A mower's cutter is raised and lowered by a vertical Tr8 × 2 screw, and this motor turns it. The lift must push with 100 N at 4 mm/s. Position is counted from a home sensor, so the motor must move in known steps.

The motor stands on a 1.5 mm steel bridge, 44 mm wide, with the screw pointing down. Measure from the bridge's upper face and the screw's axis. The bridge has a 22.2 mm centre hole and four 3.4 mm holes at ±15.5 by ±15.5 for M3 × 5 screws from below. On both sides, 45 mm from the axis, are screw heads 7.6 mm across. The roof of the housing is 42 mm above the bridge. The 8 mm screw is fixed in the rotor and should be held over most of the motor's length. It works indoors, so to speak: sealed from rain, but warm. One per machine, 10,000 a year.

A Tr8 × 2 screw is about 30 % efficient, so 100 N needs 100 × 2 / (2π × 0.3) = 106 Nmm. The speed is only two turns a second. A stepper suits both, and the controller knows its position by counting the steps it sends. A gearmotor would need an encoder as well.

The bridge's holes are those of the common NEMA 17 frame, so I buy one instead of having a motor made. A body 34 mm long gives about twice the torque I need and leaves 8 mm under the roof; the next length up would fill that for nothing.

The case is 42.3 mm square with its corners cut by 4.5 mm, and clears the screw heads at both sides. A 22 mm spigot, 2 mm high, centres it in the bridge. The four M3 holes are 4.5 mm deep, and the screws enter 3.5. An 8.1 mm bore, closed at the back, takes 32 mm of the lead screw, spigot included, so there is no coupling to add height.

CAD program (OpenSCAD, mm):

```openscad
// Lift motor, drawn upside down: z = 0 is the face that stands on the bridge, and the spigot and the lead screw point to +z.

$fn = 96;
eps = 0.01;

width = 42.3;
corner = 4.5;
length = 34;

function four(x, y) = [[x, y], [-x, y], [-x, -y], [x, -y]];

STEPPER_SCREWS = four(15.5, 15.5);

// A round boss or hole of diameter d from z0 up to z1.
module post(at, d, z0, z1) {
    translate([at[0], at[1], z0])
        cylinder(d = d, h = z1 - z0);
}

// A square with chamfered corners.
module outline() {
    hull() {
        square([width, width - 2 * corner], center = true);
        square([width - 2 * corner, width], center = true);
    }
}

module case() {
    difference() {
        union() {
            translate([0, 0, -length])
                linear_extrude(length)
                    outline();
            post([0, 0], 22, -eps, 2);
        }
        post([0, 0], 8.1, -30.1, 2 + eps);
        for (p = STEPPER_SCREWS)
            post(p, 3, -4.5, eps);
    }
}

case();
```
